- Job: the fixed iron of an eight-pole, three-phase motor, here with a quarter opened for display.
- Housing: a 240 mm seat, with a shoulder of 237 bore that the core is pushed against. It is bonded in.
- Rotor: 155 across, 175 long; air gap 0.5.
- Winding: two slots per pole and phase. Each slot takes 52 conductors of two 0.8 mm wires, inside 0.3 mm film. The wires enter from the bore.
- Peak flux density in the gap is 0.58 T.
- The housing is open from the top round to the front, 90 degrees. The cut core should show whole slots.
- Torque 32 N m; oil, up to 130 °C.
- 600 a year, uncut. Torque, flux and oil are also those of the uncut motor. The display cut goes through the coils, so the exhibit is drained, gives no torque and must never be connected to a supply.

Eight poles, three phases and two slots each make 48 slots. The core is stamped from M400-50A sheet, bonded into a 175 mm stack and ground on back and bore, because the 0.5 mm gap depends on both being true.

The teeth are parallel, 5.4 wide. One slot pitch at the bore is 10.2 mm, so the teeth carry 0.58 x 10.2 / 5.4 = 1.1 T, well short of saturation. The slots widen outward to a round bottom and have about 145 mm² each. The copper takes 52 mm², which leaves room for film and for loose wires. Mouths of 2.8 mm let the wires in one by one. Behind the slots, 17 mm of iron closes the flux path.

The display cut passes through the middle of two teeth and leaves 37 whole slots. At the top the core stands one slot out of the housing, so the section can be read.

CAD program (FreeCAD, mm):

```python
"""Stator core, finished. A stock above 0 gives it before grinding, with that much more on its back and in its bore.

z runs along the motor's axis, x points to the top and y to the front.
"""

from math import cos, radians, sin, tan

import FreeCAD as App
import Part
from FreeCAD import Vector

SLIP = 0.05
CUT_ARC = 90  # the open quarter, from the top to the front
CORE_L = 175
STATOR_D = 240
STATOR_BORE = 156
STATOR_SLOTS, TOOTH_W, SLOT_MOUTH, SLOT_SHOULDER_R, SLOT_END_R = 48, 5.4, 2.8, 79.5, 99
SLOT_PITCH = 360 / STATOR_SLOTS
STATOR_ARC = 360 - CUT_ARC + SLOT_PITCH  # the stator is cut through two teeth; at the top it stands one slot out of the housing
ALL_SLOT_ANGLES = [CUT_ARC + SLOT_PITCH * (k + 0.5) for k in range(STATOR_SLOTS)]
ORIGIN, Z_AXIS = Vector(0, 0, 0), Vector(0, 0, 1)


def slot_half_width(r):
    return r * tan(radians(SLOT_PITCH / 2)) - TOOTH_W / 2 / cos(radians(SLOT_PITCH / 2))


def slot(start):
    """A round-bottomed stator slot between parallel teeth, along x from the radius start, with its mouth."""
    end_r = SLOT_END_R * sin(radians(SLOT_PITCH / 2)) - TOOTH_W / 2
    x = SLOT_END_R - end_r * sin(radians(SLOT_PITCH / 2))
    y = end_r * cos(radians(SLOT_PITCH / 2))
    shoulder, mouth = slot_half_width(start), SLOT_MOUTH / 2
    mouth_r = start - TOOTH_W / 2
    sides = Part.makePolygon([
        Vector(x, y, 0),
        Vector(start, shoulder, 0),
        Vector(start, mouth, 0),
        Vector(mouth_r, mouth, 0),
        Vector(mouth_r, -mouth, 0),
        Vector(start, -mouth, 0),
        Vector(start, -shoulder, 0),
        Vector(x, -y, 0),
    ])
    end = Part.Arc(Vector(x, -y, 0), Vector(SLOT_END_R + end_r, 0, 0), Vector(x, y, 0)).toShape()
    return Part.Face(Part.Wire(sides.Edges + [end]))


stock = 0

core = Part.makeCylinder((STATOR_D - SLIP) / 2 + stock, CORE_L, ORIGIN, Z_AXIS, STATOR_ARC)
core = core.cut(Part.makeCylinder(STATOR_BORE / 2 - stock, CORE_L, ORIGIN, Z_AXIS, STATOR_ARC))
core.rotate(ORIGIN, Z_AXIS, CUT_ARC)

room = slot(SLOT_SHOULDER_R).extrude(Vector(0, 0, CORE_L))
core = core.cut([room.rotated(ORIGIN, Z_AXIS, angle) for angle in ALL_SLOT_ANGLES])

result = core
Part.show(result)
```
